- The long upper link of a robot arm, between elbow and wrist. 20 a year, outdoors.
- Datum: elbow axis; y toward the wrist, x to the left as seen from the elbow, heights from the boom's centre line (mm).
- Joints at y 0 and 1,395. Two lugs at each end plug in, reach 140 from their axis, and have M8 threads 56 (±12 high) and 118 from it, and 8 mm dowels at 46 and 100.
- Boom jack: cross pin in 25 mm sleeves at y 285. Its 30 mm rod enters from below and sweeps y 147 to 345.
- Wrist jack: 25 mm sleeves at y 900, height −10. Its 50 mm wide body lies below and runs out toward the wrist.
- A stiffener inside, over the wrist jack: M5 threads at x ±39, y 800 to 1,240 every 40.
- On top, M12 rivet nuts (16 mm) at (0, 341), (28, 491) and (18, 170).
- Left side: junction box at y 384, with a grommet in a 23 mm hole behind it; conduit clips at y 730 and 1,215. Right side: grommet in a 9 mm hole at y 384, for the camera's lead. Below: camera shelf at y 456.
- Load: 820 N m of bending at the boom jack's pin, and twist when the turret swings.

A closed section suits bending and twist together, and a stock tube gives it without a weld. I take 100 × 65 × 4 mm in 6061-T6, sawn to 1,327 mm. It stops 34 mm short of each axis, because the lugs carry the bushes.

The boom jack's rod needs a slot 40 × 230 mm in the bottom wall. With that and the sleeve holes gone, 820 N m give about 46 MPa, far below yield. These sleeve holes lie at mid-height, where bending stress is least.

The wrist jack's slot is 57 mm wide, 3.5 mm clear of the body on each side. It runs from y 870 right out of the end, since the jack leaves there. An open section twists easily, so both edges of the slot have screw holes for the stiffener that closes it.

The dowel holes are reamed together with the lugs, which makes up for the tube's tolerance.

CAD program (build123d, mm):

```python
"""Boom tube. The origin lies on the elbow axis; here y is negative toward the wrist, and x points left."""

import math
from typing import NamedTuple
from build123d import *

TURRET_TURN = -3
ARM_RISE = 44.5
BOOM_DROOP = 1
TURRET_TOP = 641
SKIN_T = 2
SHOULDER_Z = 510
ARM_L = 730
BAR_H = 50
ARM_COVER_T = 4
BOOM_L, BOOM_W, BOOM_H, BOOM_WALL, BOOM_SHORT = 1395, 100, 65, 4, 34
ROD_SLOT = (40, -349, -119)  # width and ends of the way for the boom jack's rod
BOOM_JACK_AT, WRIST_JACK_AT, SLEEVE_D = (-285, 0), (-900, -10), 25
LINER_FROM = -1250
LINER_TO = -790
LINER_ROW_X, LINER_ROW, LINER_PITCH = 39, 12, 40
JUNCTION = (43, 85, 62)
JUNCTION_Y = -384
GASKET_GAP = 1.7
JUNCTION_FACE = BOOM_W / 2 + GASKET_GAP + JUNCTION[0]
DOME_Y = -456
DOME_SHELF_T = 5
BEACON_Y = -341
WHIP_AT = (28, -491)
MAST_AT = (18, -170)
WRIST_HALF = 70
WRIST_T = 3
WALL_T = 12
ROLL_V = -15
LEAD_WAY = (54, -64)
FLANGE_U = 320
DOWEL_D = 8
CAGE_SPIGOT = 3
CAGE_BOTTOM = -26
CAGE_T = 3
HEADS = {
    "ISO4762": {3: (5.5, 3, 2.5), 4: (7, 4, 3), 5: (8.5, 5, 4), 6: (10, 6, 5), 8: (13, 8, 6), 10: (16, 10, 8)},
    "ISO7380": {3: (5.7, 1.65, 2), 4: (7.6, 2.2, 2.5), 5: (9.5, 2.75, 3), 6: (10.5, 3.3, 4), 8: (14, 4.4, 5), 10: (17.5, 5.5, 6)},
    "ISO10642": {4: (8.96, 2.48, 2.5), 5: (11.2, 3.1, 3), 6: (13.44, 3.72, 4), 8: (17.92, 4.96, 5), 10: (22.4, 6.2, 6)},
    "ISO4026": {3: (3, 0, 1.5), 5: (5, 0, 2.5), 6: (6, 0, 3), 8: (8, 0, 4)},
    "ISO4017": {12: (18, 7.5, 18)},
}
CAP, BUTTON, SUNK, GRUB, HEXAGON = HEADS
PITCH = {3: 0.5, 4: 0.7, 5: 0.8, 6: 1, 8: 1.25, 10: 1.5, 12: 1.75}
TAP_DRILL = {3: 2.5, 4: 3.3, 5: 4.2, 6: 5, 8: 6.8, 10: 8.5, 12: 10.2}
CLEARANCE = {3: 3.4, 4: 4.5, 5: 5.5, 6: 6.6, 8: 9, 10: 11, 12: 13.5}
RIVET_NUT_D = 16
BELOW = (Align.CENTER, Align.CENTER, Align.MAX)
CUT, HERE, BOTH = Mode.SUBTRACT, Location(), (1, -1)
X, Y, Z = Vector(1, 0, 0), Vector(0, 1, 0), Vector(0, 0, 1)


def facing(at, way, x=None):
    """A place whose z points along way."""
    return Location(Plane(origin=at, x_dir=x, z_dir=way))


def bore(places, d, depth, mode=CUT):
    """Round holes from each place down its -z."""
    with Locations(*places):
        Cylinder(d / 2, depth, align=BELOW, mode=mode)


class Screws(NamedTuple):
    """A set of screws: each place is the middle of a head's seat in its link, and frames are the links that have the set."""
    name: str
    kind: str
    d: int
    length: float
    grip: float
    places: list
    frames: list


def sunk_to(screws, depth, own):
    return [own.inverse() * at * Pos(0, 0, -depth) for at in screws.places]


def clear(screws, own=HERE, counterbore=0):
    """Clearance holes for a set of screws, in a piece that stands at own in their link."""
    head = HEADS[screws.kind][screws.d][0]
    bore(sunk_to(screws, 0, own), CLEARANCE[screws.d], screws.grip)
    if counterbore:
        bore(sunk_to(screws, -counterbore, own), head + 1, counterbore)
    if screws.kind == SUNK:
        with Locations(*sunk_to(screws, 0, own)):
            Cone(screws.d / 2, head / 2, (head - screws.d) / 2, align=BELOW, mode=CUT)


def tapped(screws, own=HERE, through=0):
    """Tapped holes for a set of screws: through that thickness, or blind with the tap drill running on."""
    depth = through or screws.length - screws.grip + math.ceil(1.5 * PITCH[screws.d])
    bore(sunk_to(screws, screws.grip, own), screws.d, depth)
    if not through:
        bore(sunk_to(screws, screws.grip, own), TAP_DRILL[screws.d], depth + math.ceil(2.5 * PITCH[screws.d]))


TURRET = Rot(0, 0, TURRET_TURN)
ARM = TURRET * Pos(0, 0, SHOULDER_Z) * Rot(ARM_RISE, 0, 0)
BOOM = ARM * Pos(0, ARM_L, 0) * Rot(BOOM_DROOP - ARM_RISE, 0, 0)


def ahead(x, u, v):
    """A place on the wrist or tool that faces forward."""
    return facing((x, -u, v), -Y, X)


def across(x, y, z, side=1):
    """A place that faces sideways, x from the centre plane."""
    return facing((side * x, y, z), X * side, Y)


BOOM_NUTS = [Pos(x, y, BOOM_H / 2) for x, y in ((0, BEACON_Y), WHIP_AT, MAST_AT)]
LUGS = [Rot(0, 180 * k, 0) for k in (0, 1)] + [Pos(0, -BOOM_L, 0) * Rot(0, 180 * k, 180) for k in (0, 1)]
LUG_DOWELS = [lug * across(BOOM_W / 2, y, 0) for lug in LUGS for y in (-46, -100)]
GROMMETS = {"Turret": (Pos(159, 60, TURRET_TOP), 9, 5, SKIN_T), "Boom": (across(BOOM_W / 2, JUNCTION_Y, 0, -1), 9, 5, BOOM_WALL),
            "Junction": (across(BOOM_W / 2, JUNCTION_Y, 0), 23, 19, BOOM_WALL), "Wrist": (across(WRIST_HALF, -240, LEAD_WAY[1]), 9, 5, WRIST_T), "Tool": (ahead(0, FLANGE_U + WALL_T, ROLL_V), 15, 6, WALL_T + CAGE_SPIGOT),
            "Shoe": (facing((30, -362, CAGE_BOTTOM - CAGE_T), -Z), 9, 5, CAGE_T)}
CLIPS = [*[ARM * Pos(46, y, BAR_H / 2 + ARM_COVER_T) for y in (225, 520)], *[BOOM * facing((BOOM_W / 2, y, -12), X, Z) for y in (-730, -1215)]]
CLIP_SCREWS = Screws("Clip screw, thread lock", BUTTON, 4, 6, 2, [Pos(0, 0, 2)], CLIPS)
LUG_HOLES = [(-56, 12), (-56, -12), (-118, 0)]
LUG_SCREWS = Screws("Boom lug screw, thread lock", BUTTON, 8, 20, BOOM_WALL, [lug * across(BOOM_W / 2, y, z) for lug in LUGS for y, z in LUG_HOLES], [BOOM])
LINER_SCREWS = Screws("Boom liner screw, thread lock", SUNK, 5, 8, BOOM_WALL, [
    facing((i * LINER_ROW_X, (LINER_FROM + LINER_TO) / 2 + (k - (LINER_ROW - 1) / 2) * LINER_PITCH, -BOOM_H / 2), -Z) for i in BOTH for k in range(LINER_ROW)], [BOOM])
JUNCTION_SCREWS = Screws("Junction screw", SUNK, 4, 50, JUNCTION[0] + GASKET_GAP, [across(JUNCTION_FACE, JUNCTION_Y + i * 36, j * 23) for i in BOTH for j in BOTH], [BOOM])
DOME_SHELF_SCREWS = Screws("Camera shelf screw, thread lock", BUTTON, 4, 10, DOME_SHELF_T, [facing((i * 30, DOME_Y + j * 35, -BOOM_H / 2 - DOME_SHELF_T), -Z) for i in BOTH for j in BOTH], [BOOM])


def grommet_hole(name):
    at, hole, _, wall = GROMMETS[name]
    bore([at], hole, wall)


top, side = BOOM_H / 2, BOOM_W / 2
with BuildPart() as p:
    with BuildSketch(Plane.XZ.offset(BOOM_SHORT)):
        Rectangle(BOOM_W, BOOM_H)
        Rectangle(BOOM_W - 2 * BOOM_WALL, BOOM_H - 2 * BOOM_WALL, mode=CUT)
    extrude(amount=BOOM_L - 2 * BOOM_SHORT)
    with BuildSketch(Plane.XY.offset(-top)):
        with Locations((0, sum(ROD_SLOT[1:]) / 2)):
            RectangleRounded(ROD_SLOT[0], ROD_SLOT[2] - ROD_SLOT[1], 12)
        with Locations((0, WRIST_JACK_AT[0] + 30 - 275)):
            RectangleRounded(57, 550, 12)
    extrude(amount=BOOM_WALL, mode=CUT)
    bore([across(side, *at) for at in (BOOM_JACK_AT, WRIST_JACK_AT)], SLEEVE_D, BOOM_W)
    grommet_hole("Junction")
    grommet_hole("Boom")
    bore(BOOM_NUTS, RIVET_NUT_D, BOOM_WALL)
    clear(LUG_SCREWS)
    clear(LINER_SCREWS)
    bore(LUG_DOWELS, DOWEL_D, BOOM_WALL)
    tapped(JUNCTION_SCREWS, through=BOOM_WALL)
    tapped(DOME_SHELF_SCREWS, through=BOOM_WALL)
    tapped(CLIP_SCREWS._replace(places=[BOOM.inverse() * at * Pos(0, 0, 2) for at in CLIPS[2:]]), through=BOOM_WALL)

result = p.part
```
